One end of a power resistor's aluminium channel has no leads, and must be closed against dust and splashes to IP54. The channel is 24 x 23 mm inside, with 1 mm corner radii. Measured outward from the flat face of the set, porous filler in it, where a 0.5 mm mica lining also ends, a notch in the upper wall begins at 9.5 mm and a fixing screw with a 9 mm washer stands at 15 mm. The closure sees up to 265 °C and the channel's growth at every braking cycle. The plant builds 20,000 units a year.

At 265 °C rubber and common potting resins are out, and a pressed-in lid would need its own joint sealed. I use a dense, water-repellent resistor cement good for 350 °C. It goes in as a stiff paste, is levelled on the filler and baked, so it takes the channel's exact shape and bonds to wall, filler and the mica's edge.

It is a plain block, 24 x 23 mm with 1 mm corners, 6 mm thick. That leaves 3.5 mm before the notch, so paste can't run out there, and 4.5 mm to the edge of the washer. No mould is needed: the channel is the mould. Whether the bond stays tight as the aluminium grows away from it has to be shown by heat cycling before the IP54 test.

CAD program (CadQuery, mm):

```python
"""Far seal."""

import cadquery as cq

WIDTH = 36
HEIGHT = 27
WALL, BORE_R = 2, 1
FIN_HEIGHT = 4
TUBE_W = WIDTH - 2 * FIN_HEIGHT
BORE_W, BORE_H = TUBE_W - 2 * WALL, HEIGHT - 2 * WALL
FAR_SEAL_L = 6

seal = (
    cq.Workplane("XY")
    .rect(BORE_W, BORE_H)
    .extrude(FAR_SEAL_L)
    .edges("|Z")
    .fillet(BORE_R)
)

result = seal
```
